At each end of a slide, a shock absorber stops the tooling. This bracket holds the absorber on top of the end block. Datum: on the block's top face, at the middle of its depth in X and midway between the frame screws in Y. The face is 19.05 mm deep in X and 84.1 mm wide in Y, its centre 0.8 mm to one side of the datum in Y.

- The absorber has an M12 × 1 thread 42 mm long, its axis along X and 15.875 mm up. It is screwed in or out to set the stop, and locked by a nut, 14 mm across flats, on the inner side.
- It pushes outward with up to 600 N at every stop.
- The block offers two No. 10-32 threads at Y ±17, and two 1/8 in dowels at Y ±8 standing 4 mm proud.
- Frame screws in 11 mm counterbores at Y ±34.9 must stay reachable.
- Tooling passes close by on the inner side, so the bracket itself may not stand past the block's inner face; only the absorber and its nut do. Height limit 39 mm.
- Users set stops badly and damage happens; it must change quickly with hand tools.
- Dry workshops; 600 a year.

A push of 600 N at 15.875 mm tries to tip the bracket over its outer edge. The screws stand 9.525 mm in from that edge, so each pulls about 600 × 15.875 / 9.525 / 2 = 500 N. That is light work for aluminium, and I mill the bracket from 6061-T6 flat bar.

It takes the block's full 19.05 mm depth, which gives the absorber up to 1.6 diameters of thread. The boss is 17 mm wide, so it backs the nut's 16.2 mm corners and leaves 2.5 mm of metal beside the thread. The foot is 50.8 mm wide and ends 4 mm short of the frame screws' counterbores.

Flat-head screws sink flush into the foot, on either side of the boss. The dowels take the push, so the screws only clamp. One dowel hole is round and the other is a slot 1 mm longer in Y, so a replacement drops on without matching the pin spacing exactly.

The part in OpenSCAD (millimetres):

```openscad
// Bracket.

$fn = 96;

INCH = 25.4;
MOUTH = 0.3;  // on tapped and reamed holes
ABSORBER_D = 12;
BLOCK_T = 3 / 4 * INCH;
FOOT_W = 2 * INCH;
FOOT_H = INCH / 2;
BOSS_W = 17;
BOSS_H = INCH;
BOSS_R = 5;
BOSS_ROOT_R = 1;
ABSORBER_H = 5 / 8 * INCH;
FOOT_SCREW_SPACING = 34;
// for No. 10 flat head socket screws, ASME B18.3
FOOT_HOLE_D = 5.2;
FOOT_SINK_D = 10.6;
FOOT_SINK_ANGLE = 82;
DOWEL_D = INCH / 8;
DOWEL_SPACING = 16;
DOWEL_SLIP_D = DOWEL_D + 0.03;
DOWEL_FLOAT = 1;  // the bracket's second hole is a slot, so much longer
DOWEL_MOUTH_D = DOWEL_D + DOWEL_FLOAT + 2 * MOUTH;
DOWEL_ROOM = 4.5;
DOWEL_DRILL_D = 3;
DOWEL_DRILL_PAST = 1;
eps = 0.01;

// Two places side by side across the guide.
function across(spacing) = [[0, -spacing / 2, 0], [0, spacing / 2, 0]];

module outline() {
    offset(r = -BOSS_ROOT_R) offset(delta = BOSS_ROOT_R) {
        translate([-FOOT_W / 2, 0]) square([FOOT_W, FOOT_H]);
        hull() {
            translate([-BOSS_W / 2, 0]) square([BOSS_W, FOOT_H]);
            for (side = [-1, 1])
                translate([side * (BOSS_W / 2 - BOSS_R), BOSS_H - BOSS_R])
                    circle(BOSS_R);
        }
    }
}

// Cone of diameter d at z = 0, pointing down.
module sink(d, angle) {
    depth = d / 2 / tan(angle / 2);
    translate([0, 0, -depth])
        cylinder(h = depth + eps, r1 = 0, r2 = (depth + eps) * tan(angle / 2));
}

// Through hole, down from z = 0.
module countersunk_hole(d, sink_d, depth, angle) {
    translate([0, 0, -depth - eps]) cylinder(h = depth + 2 * eps, d = d);
    sink(sink_d, angle);
}

// Blind hole, up from z = 0.
module dowel_hole(play = 0) {
    hull()
        for (y = [-play / 2, play / 2])
            translate([0, y, -eps]) cylinder(h = DOWEL_ROOM + eps, d = DOWEL_SLIP_D);
    mirror([0, 0, 1]) sink(DOWEL_MOUTH_D, 90);
    translate([0, 0, -eps])
        cylinder(h = DOWEL_ROOM + DOWEL_DRILL_PAST + eps, d = DOWEL_DRILL_D);
}

difference() {
    rotate([90, 0, 90])
        linear_extrude(height = BLOCK_T, center = true) outline();

    translate([BLOCK_T / 2, 0, ABSORBER_H]) rotate([0, 90, 0])
        countersunk_hole(ABSORBER_D, ABSORBER_D + 2 * MOUTH, BLOCK_T, 90);

    translate([0, 0, FOOT_H])
        for (place = across(FOOT_SCREW_SPACING))
            translate(place)
                countersunk_hole(FOOT_HOLE_D, FOOT_SINK_D, FOOT_H, FOOT_SINK_ANGLE);

    // dowels
    translate(across(DOWEL_SPACING)[0]) dowel_hole();
    translate(across(DOWEL_SPACING)[1]) dowel_hole(DOWEL_FLOAT);
}
```
